Each stern leg of a survey catamaran rests on its hull through a ball joint, and this part is the axle through it. From the ball's centre outwards, to each side, it passes a 12 mm ball bore to 5 mm, a loose sleeve to 45 mm, a leg lug reamed to 12 mm up to 60 mm, and a sliding plastic block with a 12.1 mm bore from 60.2 to 90.2 mm. The blocks turn on it and must not come off. A set screw in one lug keeps it from wandering. Expect 300 N vertically at the ball, constant small rocking and sea water. It has to be pushed in from one side when the frame is set on the hulls. 40 a year.

To go in from one side, the shaft may have a head at its trailing end only, and a clip there does the same work on plain bar. It is therefore an 11.96 mm rod of bright-drawn 316, with turned grooves, which slips through the 12 mm bores and gives the blocks a smooth, rust-free journal.

The lugs support it 45 mm from the ball, so 300 N gives 150 × 45 = 6,750 N·mm, or 40 MPa.

A groove near each end takes a standard clip for a 9 mm root. The grooves' inner faces are 181 mm apart, which leaves the blocks 0.3 mm at each end to turn freely. The grooves lie outside the blocks, so their thin root carries no bending.

The shaft runs on 5 mm past the inner face of each groove, 191 mm in all. Its ends are chamfered 0.8 mm to find their way through seven bores in a row.

CAD program (build123d, mm):

```python
"""Cross shaft, along z. z = 0 is the inner face of one clip groove, and the ball's centre lies at z = 90.5."""

import math
from build123d import *

RAIL_V = 83
RAIL_T = 10
PIN_D = 11.96
PIN_CHAMFER = 0.8
PIN_END = 5
CLIP_GROOVE = (9, 1.2)
ROCKER_GAP = 96
ROCKER_T = 4
PILLOW_V = 61.3
PILLOW_T = 16
STAY_T = 3
LUG_T = 60
CHEEK_T = 8
CHEEK_IN = LUG_T / 2 + 1.5
ARM_T = 12
CUT = Mode.SUBTRACT


def sin(degrees):
    return math.sin(math.radians(degrees))


def cos(degrees):
    return math.cos(math.radians(degrees))


def outline(points):
    """A face through (x, y) corners; a third number rounds that corner."""
    spots, edges, ends = [Vector(p[0], p[1]) for p in points], [], []
    for k, p in enumerate(spots):
        r = points[k][2] if len(points[k]) > 2 else 0
        back, on = (spots[k - 1] - p).normalized(), (spots[(k + 1) % len(spots)] - p).normalized()
        half = back.get_angle(on) / 2
        run = r * cos(half) / sin(half)
        ends.append((p + back * run, p + (back + on).normalized() * (r / sin(half) - r) if r else None, p + on * run))
    for (a, middle, b), (c, _, _) in zip(ends, ends[1:] + ends[:1]):
        edges += [Edge.make_three_point_arc(a, middle, b)] if middle is not None else []
        edges += [Edge.make_line(b, c)] if (c - b).length > 1e-6 else []
    face = Face(Wire(edges))
    return face if face.normal_at().Z > 0 else -face


def turned(profile, mode=Mode.ADD):
    """Revolves (radius, z) corners about the z axis."""
    revolve(Plane.XZ * outline(profile), Axis.Z, mode=mode)


def rod(d, z0, z1, mode=Mode.ADD):
    with Locations((0, 0, (z0 + z1) / 2)):
        Cylinder(d / 2, abs(z1 - z0), mode=mode)


PIN_GRIP = {"Rocker pin": 2 * PILLOW_V + PILLOW_T + 0.4, "Spring pin": 2 * PILLOW_V + PILLOW_T + STAY_T + 0.7, "Pod pin": 2 * (CHEEK_IN + CHEEK_T + ARM_T) + 0.8,
            "Stay pin": ROCKER_GAP / 2 + ROCKER_T + PILLOW_V + PILLOW_T / 2 + STAY_T + 0.7, "Cross shaft": 2 * RAIL_V + RAIL_T + 5}
grip = PIN_GRIP["Cross shaft"]

with BuildPart() as pin:
    rod(PIN_D, -PIN_END, grip + PIN_END)
    chamfer(pin.edges().filter_by(GeomType.CIRCLE), PIN_CHAMFER)
    root, width = CLIP_GROOVE
    for z in (-width, grip):
        turned([(root / 2, z), (PIN_D, z), (PIN_D, z + width), (root / 2, z + width)], CUT)

result = pin.part
```
